In a kiosk's base, this bulkhead carries 14 kg of switchgear and keeps it apart from the water barrel on the other side. Measured from the floor pan's top at the cabinet's mid-depth, cross rails overhead have their undersides at 671.5 mm, and the bay is free from 540 mm forward to 560 back. Three DIN rails, 580 mm long, lie at heights of 106.5, 288.5 and 471.5, with M4 screws at -85, 90, 290 and 465 mm (back is positive); a drip hood has M4 screws at -50, 220 and 460, 592.5 high, and three angles on the cross rails meet the bulkhead at -300, -100 and 160, 641.5 high. A floor runner lies under the dry side, its centre 14 mm from the bulkhead's face, with M4 rivet nuts at -400, 60 and 440, and looms 40 mm thick pass through at -190 and 300, 631.5 high. The switchgear runs on 230 V, so an earth lead comes to an M5 stud on the bulkhead's dry face, 470 back and 386.5 high; 100 are needed a year.

I make it from 2 mm galvanised sheet, laser-cut and folded. Zinc suits a damp bay and needs no coating step.

The plate is 960 long and 667.5 high, which leaves 4 under the cross rails for the frame's scatter. Top and bottom edges fold 30 toward the dry side and stiffen it lengthwise. The lower fold is also the foot: three 5 mm holes, 14 from the face, put its screws on the runner's centre. The angles hold the top, so the switchgear's weight, which hangs out in front, can't tip it.

A 2 mm sheet is too thin to tap for M4. Rails, hood and angles get 18 clinch nuts in 5.4 holes, so nobody has to hold a nut behind the plate. Two 50 mm ports take the looms and their grommets. They sit near the top, well above any spill.

The earth stud is a bought piece, welded on after folding and not drawn here. Its spot is ground free of zinc first, and touched up with zinc paint round the stud afterward. Without it, a loose live wire could put 230 V on the whole plate.

The part in CadQuery (millimetres):

```python
"""Electrical plate. Carries the switchgear and parts the dry bay from the wet one."""

import cadquery as cq

SKIN = 1.5
SHEET = 2
COUNTER_Z = 857
PARTITION_Y = 140
CASTER_H = 94
TUBE = 40
CLINCH_HOLE = 5.4
CASTER_PLATE = 8
FLOOR_Z = CASTER_H + CASTER_PLATE
PAN_Z = FLOOR_Z + TUBE + SKIN
MID_Z = COUNTER_Z - SHEET - TUBE / 2  # rail centre
UNDER_Z = MID_Z - TUBE / 2
CROSS_Y = PARTITION_Y + TUBE / 2
PLATE_Y = (-460, 500)
DIN_Z = (615, 432, 250)
DIN_Y = 190
DIN_SCREWS = (-275, -100, 100, 275)
PLATE_PORTS, PORT_Z, PORT_D, PLATE_GAP = (-190, 300), 775, 50, 4
HOOD_Z = 724
ANGLE_HOLE = 30
ARM_RAIL_Y = (-300, -100)

# Drawn as seen from the right: x toward the rear, y up from the pan.
FIXINGS = {
    "plate foot": [(y, 16) for y in (-400, 60, 440)],  # x and z, on the lower flange
    "plate slots": [(y, UNDER_Z - ANGLE_HOLE - PAN_Z) for y in (*ARM_RAIL_Y, CROSS_Y)],
    "hood": [(y, HOOD_Z + 12 - PAN_Z) for y in (-50, 220, 460)],
    "rails": [(DIN_Y + y, z - PAN_Z) for z in DIN_Z for y in DIN_SCREWS],
}

high = UNDER_Z - PLATE_GAP - PAN_Z
wide = PLATE_Y[1] - PLATE_Y[0]
flange = 30

# Sheet with its lower and upper edges folded, inside radius SHEET
inside = (
    cq.Workplane("XY", origin=(PLATE_Y[0], SHEET, SHEET))
    .box(wide, high - 2 * SHEET, flange - SHEET, centered=False)
    .edges("|X and <Z")
    .fillet(SHEET)
)
plate = (
    cq.Workplane("XY", origin=(PLATE_Y[0], 0, 0))
    .box(wide, high, flange, centered=False)
    .edges("|X and <Z")
    .fillet(2 * SHEET)
    .cut(inside)
)

foot_holes = cq.Workplane("XZ").pushPoints(FIXINGS["plate foot"]).circle(5 / 2).extrude(-SHEET)
clinch_holes = (
    cq.Workplane("XY")
    .pushPoints(FIXINGS["rails"] + FIXINGS["hood"] + FIXINGS["plate slots"])
    .circle(CLINCH_HOLE / 2)
    .extrude(SHEET)
)
ports = (
    cq.Workplane("XY")
    .pushPoints([(y, PORT_Z - PAN_Z) for y in PLATE_PORTS])
    .circle(PORT_D / 2)
    .extrude(SHEET)
)

result = plate.cut(foot_holes).cut(clinch_holes).cut(ports)
```
